- Insulates a chiller's bath at -20 °C in a room of 25 °C and 60 % humidity (dew point 16.7 °C), and carries it: 85 N of liquid plus the tank.
- Datum: shelf top, under the tank's centre; x right, y back, z up.
- Tank: outside 172 × 262 mm, corner radius 11, 199 high, its rim at z = 219.
- A soft gasket seals on the rim and must also rest on the jacket, up to 6 mm outside the tank.
- Fittings below the tank, as x, y and hole diameter in its floor: -36, 98, 20.2; 32, 102, 12.2; 0, 91, 6.4; 54, -82, 14.2; 54, 43, 14.2; -25, -107, 12.2. Shoulders and nuts stand up to 3 mm outside these holes. Lagging glued under the shelf shuts the way up to all of them but the last, the overflow pipe's.
- Room: x = ±114, y = -157 to 192.
- 2,000 a year.

Rigid closed-cell polyurethane insulates and bears load at once. It is foamed in a mould, so walls, floor and openings come out in one piece without seams where moist air could creep in.

The tank's rim at 219 and height of 199 leave 20 mm for the floor, and I make the walls equal. With 0.025 W/mK, 0.22 m² and 45 K, about 12 W leaks in. With 8 W/m²K outside, the skin is at 25 - 45 × 0.125 / 0.925 = 19 °C, above the dew point. The load on the floor is only about 2 kPa.

Both wall faces have 0.55° of draft in the same sense, so the wall stays 20 mm thick from top to bottom. At the rim the tank has 2.9 mm of air round it, which the gasket bridges. Outside, the rim measures 218 × 308 mm and clears the side walls by 5 mm.

At its foot the room measures 174 × 264 mm, which gives the tank 1 mm of play all round. Without this play, on so slight a taper, a room only 0.2 mm too tight a side holds the tank 0.2 / tan 0.55° = 21 mm too high. The gasket still has 3 mm of jacket to rest on.

Each opening is 10 to 11 mm wider than the hole above it, to clear shoulders and nuts. Where no lagging shuts it from below, at the overflow pipe, moist air would get up to metal at -20 °C and freeze. I fill this opening with a ring of soft closed-cell foam, 12 mm inside, 24 mm outside and 22 mm high, pushed on to the pipe before the tank goes in. With the tank 1 mm to one side, the gap beside the pipe grows to 6.6 mm, more than the ring's wall of 6 mm. So the ring is 2 mm higher than the opening, and the tank's floor presses it on to the shelf. The ring is a part of its own, which the model leaves out.

The model, in FreeCAD:

```python
"""Jacket."""

import math

import FreeCAD as App
import Part
from FreeCAD import Vector

SKIN = 1
PORT_X = 32
PORT_Y = 354
TANK_W, TANK_L, TANK_H, TANK_Y, TANK_R = 170, 260, 198, 252, 10  # 8 L to the overflow
JACKET = 20
PLAY = 1  # round the tank's foot, so that a tight room doesn't hold it up
SUCTION, DELIVERY, PROBE = (-36, 350), (PORT_X, PORT_Y), (0, 343)
COIL_OUT = (54, 295)
COIL_IN, OVERFLOW = (54, 170), (-25, 145)
STEM_D = 12


def drafted(grow, z0, z1, taper):
    """An outline at z0, drawn to z1 with draft."""
    inset = abs(z1 - z0) * math.tan(math.radians(taper))
    return Part.makeLoft([tank_outline(grow, z0), tank_outline(grow - inset, z1)], True, True)


FLOOR_HOLES = {SUCTION: 20.2, DELIVERY: STEM_D + 0.2, PROBE: 6.4, COIL_IN: 14.2, COIL_OUT: 14.2, OVERFLOW: STEM_D + 0.2}


def tank_outline(grow, z):
    x, y, r = TANK_W / 2 + grow, TANK_L / 2 + grow, TANK_R + grow
    cx, cy = x - r, y - r
    up = Vector(0, 0, 1)
    return Part.Wire([
        Part.makeLine(Vector(x, -cy, z), Vector(x, cy, z)),
        Part.makeCircle(r, Vector(cx, cy, z), up, 0, 90),
        Part.makeLine(Vector(cx, y, z), Vector(-cx, y, z)),
        Part.makeCircle(r, Vector(-cx, cy, z), up, 90, 180),
        Part.makeLine(Vector(-x, cy, z), Vector(-x, -cy, z)),
        Part.makeCircle(r, Vector(-cx, -cy, z), up, 180, 270),
        Part.makeLine(Vector(-cx, -y, z), Vector(cx, -y, z)),
        Part.makeCircle(r, Vector(cx, -cy, z), up, 270, 360),
    ])


JACKET_H = JACKET + SKIN + TANK_H


def jacket_room():
    """The tank's room in the jacket, with the holes under its fittings."""
    room = drafted(SKIN + PLAY, JACKET, JACKET_H, -0.55)
    holes = [  # a soft foam ring fills the overflow's
        Part.makeCone(d / 2 + 5, d / 2 + 5.5, JACKET, Vector(x, y - TANK_Y, 0))
        for (x, y), d in FLOOR_HOLES.items()
    ]
    return room.multiFuse(holes)


jacket = drafted(SKIN + PLAY + JACKET + 2, JACKET_H, 0, 0.55)
jacket = jacket.cut(jacket_room()).removeSplitter()

result = jacket
Part.show(result)
```
